- Holds the lid of a pool robot shut, and frees it when a wet finger lifts the front edge.
- Datum: the pivot axis, which runs across the robot; x forward, z up, y from the middle.
- Pivot seats in the lid: 4.3 wide, open on top, at y ±29, each 3.1 long at the axis. Pads under the lid's skin, at z 2.2, keep the pivots in them when the paddle is lifted.
- Catch: the rear edges of two slots in the deck at y ±38. The slots run from x 3.2 to x 17 and are 6.8 wide; the deck there lies from z -16 to z -18.5 and is hollow aft of the edge. Each slot has a floor at z -24.7.
- Spring: at x -11, 7 mm outside, 5.4 inside, pushing up with about 10 N; its lower seat is at z -12.7.
- Swing: 20° to release, ended by stops in the lid.
- Load: up to about 60 N lifting the lid, from compressed seals and pump pressure, shared by both slots.
- The lid must also latch when simply pushed down.
- Chlorinated water and sun. Yearly need: 40,000.

Pivots, hooks and finger paddle are one acetal moulding. Acetal slides well in the plastic seats and over the slots' edges. Nothing in it has to bend at a snap: the whole latch turns, and the spring turns it back. The paddle lies in the sun, where plain acetal chalks and turns brittle, so the grade must be UV-stabilised.

Each hook's barb reaches 2 mm behind the slot's edge, with 0.3 mm of play below the deck. The pull acts about 2 mm ahead of the pivot, so a lid that pushes up turns the hooks further in. At 30 N each, the shank of 5.4 x 3.5 mm sees about 10 MPa in tension and bending. Turning 20° moves the barbs 18.8 x sin 20° = 6.4 mm forward, well clear of the edge.

Below each barb a ramp pushes the hook aside when the lid is pressed shut.

The paddle is 90 mm wide and 22 mm long, so several fingers fit under it. Behind the pivot a 2.5 mm tail carries a peg for the spring. The pivots are 4 mm rods moulded on, and the tool parts through their middle.

The part in build123d (millimetres):

```python
"""Latch. About its pivot."""

import math
from build123d import *

WALL = 2.5
SHELF_Z = 210
LATCH = (71, 226)
LATCH_D = 4
HOOK_Y = 38
SPRING_X = 60
CATCH = SHELF_Z - WALL - 0.3 - LATCH[1]


def tan(degrees):
    return math.tan(math.radians(degrees))


def rect(x0, x1, y0, y1, r=0):
    return [(x0, y0, r), (x1, y0, r), (x1, y1, r), (x0, y1, r)]


def mirrored(half):
    """Corners on both sides of y = 0 from those of one side."""
    return half + [(x, -y, *r) for x, y, *r in reversed(half) if y]


def outline(corners, inset=0, z=0):
    """A closed line through corners (x, y, radius), moved in by inset."""
    if sum(a[0] * b[1] - b[0] * a[1] for a, b in zip(corners, corners[1:] + corners[:1])) < 0:
        corners = corners[::-1]
    points, ends = [Vector(c[0], c[1], z) for c in corners], []
    for k, p in enumerate(points):
        a, b = (p - points[k - 1]).normalized(), (points[(k + 1) % len(points)] - p).normalized()
        turn = math.atan2(a.cross(b).Z, a.dot(b))
        p = p + Vector(0, 0, 1).cross(a + b) * (inset / (1 + a.dot(b)))
        r = max(corners[k][2] - math.copysign(1, turn) * inset, 0.3) if any(corners[k][2:]) else 0
        reach = r * math.tan(abs(turn) / 2)
        ends.append((p - a * reach, p + (b - a).normalized() * r * (1 / math.cos(turn / 2) - 1), p + b * reach, r))
    edges = []
    for here, after in zip(ends, ends[1:] + ends[:1]):
        edges += [Edge.make_three_point_arc(*here[:3])] if here[3] else []
        edges.append(Edge.make_line(here[2], after[0]))
    return Wire(edges)


def pad(corners, z0, z1, draft=1, inset=0):
    """The outline at z0, carried to z1 and narrowing by the draft on the way (a negative draft widens it)."""
    if not draft:
        return Solid.extrude(Face(outline(corners, inset, z0)), (0, 0, z1 - z0))
    return Solid.make_loft([outline(corners, inset, z0), outline(corners, inset + abs(z1 - z0) * tan(draft), z1)], ruled=True)


def across(corners, y0, y1, inset=0):
    """An outline in x and z, carried from y0 to y1."""
    return Solid.extrude(Face(Plane.XZ.offset(-y0) * outline(corners, inset)), (0, y1 - y0, 0))


def rod(d, a, b, draft=0):
    """A round boss or hole of diameter d at a, narrowing by the draft toward b."""
    way = Vector(b) - Vector(a)
    plane = Plane(a, z_dir=way)
    return Solid.make_cone(d / 2, d / 2 - way.length * tan(draft), way.length, plane) if draft else Solid.make_cylinder(d / 2, way.length, plane)


def post(d, at, z0, z1, draft=0):
    return rod(d, (*at, z0), (*at, z1), draft)


paddle = Plane((3.7, 0, 5), z_dir=(tan(18), 0, 1), x_dir=(1, 0, -tan(18)))
with BuildPart() as latch:
    with BuildSketch(paddle):
        add(Face(outline([(0.9, -45, 1), (23, -43.5, 5), (23, 43.5, 5), (0.9, 45, 1)])))
    extrude(amount=-3)
    chamfer(latch.faces().sort_by(Axis(paddle.origin, paddle.z_dir))[-1].edges(), 0.6)
    add(pad(rect(3.55, 6.4, -26, 26), -WALL / 2, 2.2, 0))
    add(pad(mirrored([(-15, 13), (-2, 13, 2), (-2, 26), (5, 26)]), -WALL / 2, WALL / 2, 0))
    add(rod(LATCH_D, (0, -32, 0), (0, 32, 0)))
    add(post(4.5, (SPRING_X - LATCH[0], 0), 0, -WALL / 2 - 2, 3))
    # hooks: the barb catches under the deck, and its ramp lets the lid be pushed shut
    for y in (-HOOK_Y, HOOK_Y):
        hook = across([(3.62, 2.2), (3.38, CATCH), (1.2, CATCH), (1.2, CATCH - 0.8), (4.6, CATCH - 5), (6.8, CATCH - 5), (7.4, 2)], y - 4, y + 4)
        add(hook & pad(rect(-5, 15, y - 3, y + 3), 3, CATCH - 6, 0.75))

result = latch.part
```
